A servo motor has to sit in line with a ball screw at the end of a linear axis. Your part goes between them and also closes the axis's open end.

Heights are from the axis's base face, widths from its middle. The screw's axis is at 35 mm. The motor has a 60 mm square flange, a pilot 50 mm in diameter and 3 mm high, and four M5 screws on a 70 mm circle. These continue into threads in the bearing housing behind. Two 4 mm dowels stand 5 mm out of that housing, 35 mm either side at 42 mm height. The motor's 14 mm shaft turns in the middle. Its 30 mm coupling starts 19 mm from the motor's face, inside the housing.

The axis's body is 135 mm wide with walls 50 mm high, and its cover reaches 70 mm in the middle. The cover is flat to 33 mm either side, then falls to 63 mm height at its edges, 53 mm either side. The body has M3 threads at ±62.5, height 5, and ±64, height 45. Nothing may stand below the base face. Peak torque is 3.8 N m. Make 400 a year.

Alignment decides this part: the motor's pilot must be true to the dowels. I mill it from 6061 plate and cut the pilot bore, dowel hole and dowel slot in one set-up. It is black anodised.

The plate is 6 mm thick. That takes the 3 mm pilot and hides the 5 mm of dowel. The 50 mm bore goes right through, so the motor's 14 mm shaft has 18 mm of room all round. The coupling starts 13 mm behind the plate.

One dowel enters a reamed hole, which places the plate. The other enters a slot 1 mm longer than wide, which only stops it from turning, so small errors in dowel spacing don't matter.

The motor's M5 screws pass through 5.5 mm holes into the housing, so torque and weight go there and the plate is merely clamped. Four M3 screws hold it to the body when the motor is off.

The outline follows the body and cover, up to 71 mm. Its lower edge stops 0.3 mm above the base face.

The model, in OpenSCAD:

```openscad
// Motor plate.

$fn = 96;

width = 135;
wall_top = 50;
axis = 35;
motor = -6;
ports = [[62.5, 5], [64, 45]];
cover_top = 70;
cover_flat = 33;
cover_edge = 53;
cover_drop = 7;
dowel = [35, 42];
crown = 1;
cap_lift = 0.3;  // height of the outline's lower edge above the base face

// 60 mm servo flange
pilot = 50;
motor_circle = 70;

dowel_d = 4;
dowel_slot = 1;  // of each two dowels, one enters a slot that points at the other and is so much longer than wide
clear_m3 = 3.4;
clear_m5 = 5.5;
lead_in_reamed = 0.3;
lead_in_bored = 0.5;

thick = -motor;
eps = 0.01;
arc_steps = 12;

function unit(v) = v / norm(v);

// A closed outline from its right half. A corner is [u, v, radius].
function whole(half) = [
    each half,
    for (i = [len(half) - 1 : -1 : 0]) [-half[i][0], half[i][1], half[i][2]]
];

// The arc that rounds corner p between its neighbours a and b, counterclockwise.
function corner_arc(a, p, b, r) =
    let (
        u = unit(a - p),
        v = unit(b - p),
        half = acos(u * v) / 2,
        centre = p + unit(u + v) * r / sin(half),
        first = p + u * r / tan(half) - centre,
        start = atan2(first[1], first[0]),
        turn = 180 - 2 * half
    )
    [for (i = [0 : arc_steps])
        let (t = start + turn * i / arc_steps)
        centre + r * [cos(t), sin(t)]];

// The face inside an outline, with its corners' radii.
module rounded(corners) {
    n = len(corners);
    xy = [for (c = corners) [c[0], c[1]]];
    polygon([for (i = [0 : n - 1])
        each corner_arc(xy[(i + n - 1) % n], xy[i], xy[(i + 1) % n], corners[i][2])]);
}

function cover_height(y) =
    cover_top - max(y - cover_flat, 0) * cover_drop / (cover_edge - cover_flat);

// Outline of the caps and motor plates, which close the whole section.
end_outline = whole([
    [width / 2, cap_lift, 1.5],
    [width / 2, wall_top - 1, 3],
    [cover_edge + 1.5, cover_height(cover_edge) + 2, 3],
    [cover_flat, cover_top + crown, 20]
]);

module clear_hole(d) {
    translate([0, 0, -eps])
        cylinder(d = d, h = thick + 2 * eps);
}

// A through hole with a lead-in at its mouth.
module bore(d, lead_in) {
    clear_hole(d);
    lead_cone(d, lead_in);
}

module lead_cone(d, lead_in) {
    translate([0, 0, -eps])
        cylinder(r1 = d / 2 + lead_in + eps, r2 = d / 2 - 0.1, h = lead_in + 0.1 + eps);
}

// The room of a dowel's slot with its lead-in, along x.
module slot(d, lead_in) {
    hull()
        for (x = [-1, 1] * dowel_slot / 2)
            translate([x, 0, 0]) clear_hole(d);
    hull()
        for (x = [-1, 1] * dowel_slot / 2)
            translate([x, 0, 0]) lead_cone(d, lead_in);
}

on_circle = motor_circle / 2 * cos(45);

module motor_plate_holes() {
    translate([0, axis, 0])
        bore(pilot, lead_in_bored, $fn = 192);

    // motor screws
    for (a = [-1, 1], b = [-1, 1])
        translate([a * on_circle, axis + b * on_circle, 0])
            clear_hole(clear_m5);

    // base screws
    for (p = ports, a = [-1, 1])
        translate([a * p[0], p[1], 0])
            clear_hole(clear_m3);

    // a reamed hole, which places the piece, and a slot of the same width, which only keeps it from turning
    translate([-dowel[0], dowel[1], 0])
        bore(dowel_d, lead_in_reamed);
    translate([dowel[0], dowel[1], 0])
        slot(dowel_d, lead_in_reamed);
}

rotate([90, 0, 90])
    translate([0, 0, motor])
        difference() {
            linear_extrude(height = thick)
                rounded(end_outline);
            motor_plate_holes();
        }
```
